- Pump chamber of a hand sprayer, moulded apart from the body and joined to it pressure-tight.
- Datum: centre of the rear end face; distances run forward along the bore, which slopes down 25 degrees toward the front.
- Body: an oval weld ridge, 9.6 x 7.8 mm, meets the end face 1 mm above centre. A level oval socket, 12.6 wide and 17.4 high, has its front centre 10.4 mm ahead and 3.1 below, measured level and upright; air leaves it downward from 2.7 mm deep. It ends at an upright wall 2.4 mm behind the centre.
- Spring, 5.5 mm across, and liquid pass through the end face.
- Piston: 9.7 mm land; seal lips 10.4 mm free, the rear one reaching 1.4 mm at full stroke.
- At rest, with the trigger's play taken up, the rear lip's rim lies between 9.8 and 10.2, the front lip's between 12.6 and 12.9. Air must leave below, between them.
- Trigger: stops on the mouth at 19.9, pads 12.1 mm across.
- Pressure 13 bar.
- 1,000,000 a year.

Polypropylene, so that it can be welded to a body of the same plastic. The mould parts down the middle, but one slide forms the whole bore, and no seam crosses the seal's path. A second, small slide, drawn downward in the parting plane, forms the vent.

The bore is 10 mm nominal and narrows by 0.6 degrees a side toward the end wall, for draft. The wall is 1.2 mm, and about 1.0 mm near the end; there 13 bar makes some 6 MPa (1.3 x 4.9 / 1.0). The end wall is 1.1 mm thick, with a 6 mm hole for spring and liquid, and leaves a flat ring for the weld.

The vent is a 1 mm hole centred 11.9 mm from the end face. It spans 11.4 to 12.4, between the two lips at rest: 1.2 mm in front of the rear one's rim and 0.2 mm behind the front one's. An oval flange, 0.1 mm a side over its socket, steadies the cylinder and cuts the vent off from the outside. The plain rim at the mouth is the trigger's stop.

CAD program (CadQuery, mm):

```python
"""Cylinder.

The origin lies on the bore's axis, 13.9 mm in front of the rear end face; z runs toward the rear and x downward.
SOCKET_X, SOCKET_Z, SOCKET_END and PUMP_AT are measured in the body, x level toward the rear and z upright.
"""

from math import cos, radians, sin, tan
import cadquery as cq

DRAFT, CORE_DRAFT, FLANK = 1, 0.6, 30  # degrees
TAPER = tan(radians(CORE_DRAFT))
TIGHT = 0.1  # press fit of the flange in its socket, a side
LEAD = 0.4  # its lead-in
PLAY = 0.25  # running fits
BODY_W = 16
VENT_D = 1
SOCKET_X, SOCKET_Z, SOCKET_W, SOCKET_H, SOCKET_L, SOCKET_END = -10.8, 26.3, 12.6, 17.4, 2.2, 2
PUMP_AT, PUMP_SLOPE = (-13, 23.5), 25
MOUTH = -6
SPRING_D = 5.5
BORE_R = 5
BORE_END = 12.8
VENT_AT = 2  # close behind the seal's front lip at rest
WELD_AT = 13.9
SPRING_ROOM = SPRING_D / 2 + PLAY


def frame(at, slope):
    """A plane at that point of the side view, whose z axis rises by slope."""
    c, s = cos(radians(slope)), sin(radians(slope))
    return cq.Plane(origin=(at[0], 0, at[1]), xDir=(s, 0, -c), normal=(c, 0, s))


PUMP = frame(PUMP_AT, PUMP_SLOPE)


def turned(*profile):
    """A solid of revolution about z through points (r, z)."""
    return cq.Workplane("XZ").polyline(profile).close().revolve(360, (0, 0, 0), (0, 1, 0))


def socket(grow, length, lead):  # the cylinder's oval seat in the body
    """An oval peg that runs level toward the rear, with a lead-in on its end."""
    width, height = SOCKET_W + 2 * grow, SOCKET_H + 2 * grow
    straight = length - lead
    inset = 2 * straight * TAPER
    peg = (
        cq.Workplane("YZ", origin=(SOCKET_X, 0, SOCKET_Z))
        .slot2D(height, width, 90)
        .extrude(straight, taper=CORE_DRAFT)
    )
    tip = (
        cq.Workplane("YZ", origin=(SOCKET_X + straight, 0, SOCKET_Z))
        .slot2D(height - inset, width - inset, 90)
        .extrude(lead, taper=FLANK)
    )
    return peg.union(tip)


def cylinder_blank():
    """A cup with an oval flange, which steadies it in the body and shuts the vent off from the outside."""
    own, r = cq.Location(PUMP).inverse, BORE_R + 1.2
    cup = turned((0, MOUTH), (r, MOUTH), (r, BORE_END - 6), (r - 0.3, WELD_AT - 0.8), (r - 0.3, WELD_AT), (0, WELD_AT))

    # the flange's faces draft to both sides of the parting
    front, rear, y = SOCKET_X, SOCKET_X + SOCKET_L, BODY_W / 2
    draft = y * tan(radians(DRAFT))
    faces = (
        cq.Workplane("XY", origin=(0, 0, 10))
        .polyline([(front, 0), (front + draft, -y), (rear - draft, -y), (rear, 0), (rear - draft, y), (front + draft, y)])
        .close()
        .extrude(30)
    )
    flange = socket(TIGHT, SOCKET_L, LEAD).intersect(faces)

    # clears the upright wall that ends the socket
    wall = (
        cq.Workplane("XY")
        .box(10 - (SOCKET_END - 0.1), BODY_W, 30, centered=(False, True, False))
        .translate((SOCKET_END - 0.1, 0, 10))
    )
    return cup.union(flange.val().moved(own)).cut(wall.val().moved(own))


def cylinder_rooms():
    """The bore with the spring's hole in its end wall, and the vent, which lies between the seal's lips at rest."""
    bore = [(BORE_R + 0.45, MOUTH), (BORE_R + 10 * TAPER, MOUTH + 0.5), (BORE_R - 8 * TAPER, BORE_END), (SPRING_ROOM + 0.2, BORE_END), (SPRING_ROOM, WELD_AT)]
    vent = cq.Workplane("YZ", origin=(0, 0, VENT_AT)).circle(VENT_D / 2).extrude(30)
    return [turned((0, MOUTH), *bore, (0, WELD_AT)), vent]


cylinder = cylinder_blank()
for room in cylinder_rooms():
    cylinder = cylinder.cut(room)

result = cylinder
```
